The rear part of a carrier robot's top opening is closed by a flat cover round a lifting plate. Mechanics must be able to take it out under the raised platform, without removing that platform.

Datum: the lift's centre, x to the right seen from the front, y to the rear.

- Upright wall round the cover: inner faces at x ±344.1 and y 514.1 mm, with the left rear corner cut at 45 degrees from (-344, 364) to (-194, 514). Cover and wall should end level.
- Front cover: meets this one at y 140.25.
- Lifting plate, rising through the opening: 58 mm radius round (±242.9, 140.25), then 380 mm wide back to y 288, with a 30 mm radius lobe round (0, 285). It needs 3 mm all round.
- Posts with M4 threads at (±330, 190), (330, 500) and (-192, 500), their tops 3 mm below the wall's edge.
- Safety scanner behind the cut corner: a round hood of 86 mm diameter at (-350, 520), its top 6 mm above the wall's edge.
- 200 a year.

Taking the lid out is the hard part, since the lifting plate stands in its opening. The plate is widest at y 140.25 and only narrows from there to the rear. With the joint on that line the lid is a U that is open to the front. Lifted 12 mm, it passes 9 mm over the wall and 3 mm over the scanner's hood, slides straight back and never meets a wider part of the plate.

The inner edge follows the plate at 3 mm. Beside the widest point an arm of 39 mm is left, and a screw at y 190 holds each arm down. Two more screws hold the rear. The outer edge keeps 0.8 mm to the wall, including the cut corner.

The posts end 3 mm below the wall's edge, so 3.04 mm sheet comes out level, and it is thick enough to sink M4 heads flush. I choose 5052 aluminium, laser-cut and painted, which is light to handle at arm's length under a platform. A flat blank also has no flange to catch on the way out.

The part in FreeCAD (millimetres):

```python
"""Rear lid."""

import math
import FreeCAD as App
import Part
from FreeCAD import Vector


def polar(radius, angle, centre=(0, 0)):
    return (centre[0] + radius * math.cos(math.radians(angle)), centre[1] + radius * math.sin(math.radians(angle)))


T_BRACKET = 1.9
T_PANEL = 3.04
CLEAR = {3: 3.4, 4: 4.5, 5: 5.5, 6: 6.6, 8: 9, 10: 11}
SINK = 2.24  # ISO 10642 head diameter over thread diameter
COVER_GAP = 0.8  # gap between covers that their screws place
BODY_W = 860
BODY_L = 1200  # 1228 over the safety edges
TIER_X, TIER_CUT = 346, 151
TIER_Y = 516  # just inside the scanners' axes
TIER_GAP = 3  # round the carrier in the lids' opening
MODULE, RING_TEETH = 3, 156
GEAR_TEETH = 31
SCREW_R = MODULE * (RING_TEETH + GEAR_TEETH) / 2
SCREW_ANGLES = (-90, 30, 150)
SCREW_AXES = [polar(SCREW_R, a) for a in SCREW_ANGLES]
CAP_D = 116
CARRIER_TAIL = (380, 288, 18)
GUIDE_LOBE = 60
GUIDES = [polar(285, a) for a in (-118, -62, 90)]
LID_SPLIT = SCREW_AXES[1][1]
LID_POSTS = [(side * 330, -y) for side in (-1, 1) for y in (100, 190)] + [(-330, -500), (192, -500)]  # of the front half; with_rear() adds the rear half's


def tier_corners(inset):
    """The front half of the tier, cut back at 45 degrees behind the scanner."""
    x, y, cut = TIER_X - inset, TIER_Y - inset, TIER_CUT - inset * (2 - math.sqrt(2))
    return [(-x, -y), (x - cut, -y), (x, cut - y)]


def countersinks(points, thread, z):
    hole_r, head_r = CLEAR[thread] / 2, SINK * thread / 2
    sink = head_r - hole_r  # 90 degree head
    tools = []
    for x, y in points:
        tools.append(Part.makeCylinder(hole_r, z + 2, Vector(x, y, -1)))
        tools.append(Part.makeCone(hole_r, head_r, sink, Vector(x, y, z - sink)))
    return tools


def line(start, end):
    return Part.LineSegment(Vector(*start, 0), Vector(*end, 0)).toShape()


def arc(centre, radius, start, end):
    points = [Vector(*polar(radius, a, centre), 0) for a in (start, (start + end) / 2, end)]
    return Part.Arc(*points).toShape()


def carrier_outline(grow=0):
    """The lifting plate's edge behind LID_SPLIT, grown by the gap. It narrows from the rear pair of SCREW_AXES to the rear, so that the lid slides off it."""
    width, reach, corner = CARRIER_TAIL
    x, y, corner = width / 2 + grow, reach + grow, corner + grow
    axis_x, axis_y = SCREW_AXES[1]
    cap_r = CAP_D / 2 + grow
    lobe_r = GUIDE_LOBE / 2 + grow
    guide_y = GUIDES[2][1]
    inside_r = 15 - grow

    # fillet between the tail's rear edge and the guide's lobe
    rise = y + inside_r - guide_y
    lobe_x = math.sqrt((lobe_r + inside_r) ** 2 - rise ** 2)
    lobe_angle = math.degrees(math.atan2(rise, lobe_x))

    half = [
        arc((axis_x, axis_y), cap_r, 0, 90),
        line((axis_x, axis_y + cap_r), (x + inside_r, axis_y + cap_r)),
        arc((x + inside_r, axis_y + cap_r + inside_r), inside_r, 270, 180),
        line((x, axis_y + cap_r + inside_r), (x, y - corner)),
        arc((x - corner, y - corner), corner, 0, 90),
        line((x - corner, y), (lobe_x, y)),
        arc((lobe_x, y + inside_r), inside_r, 270, 180 + lobe_angle),
    ]
    lobe = arc((0, guide_y), lobe_r, lobe_angle, 180 - lobe_angle)
    other_half = [e.mirror(Vector(0, 0, 0), Vector(1, 0, 0)) for e in reversed(half)]
    front = line((-axis_x - cap_r, axis_y), (axis_x + cap_r, axis_y))
    return Part.Face(Part.Wire(half + [lobe] + other_half + [front]))


def with_rear(points):
    return points + [(-x, -y) for x, y in points]


corners = [Vector(x, y, 0) for x, y in with_rear(tier_corners(T_BRACKET + COVER_GAP))]
plate = Part.Face(Part.makePolygon(corners + corners[:1])).extrude(Vector(0, 0, T_PANEL))
plate = plate.makeFillet(2.5, [e for e in plate.Edges if e.BoundBox.ZLength > T_PANEL / 2])
plate = plate.common(Part.makeBox(BODY_W, 2 * BODY_L, T_PANEL, Vector(-BODY_W / 2, LID_SPLIT + COVER_GAP / 2, 0)))

opening = carrier_outline(TIER_GAP).extrude(Vector(0, 0, T_PANEL + 2))
opening.translate(Vector(0, 0, -1))
plate = plate.cut(opening)

for tool in countersinks([(x, y) for x, y in with_rear(LID_POSTS) if y > LID_SPLIT], 4, T_PANEL):
    plate = plate.cut(tool)

result = plate
Part.show(result)
```
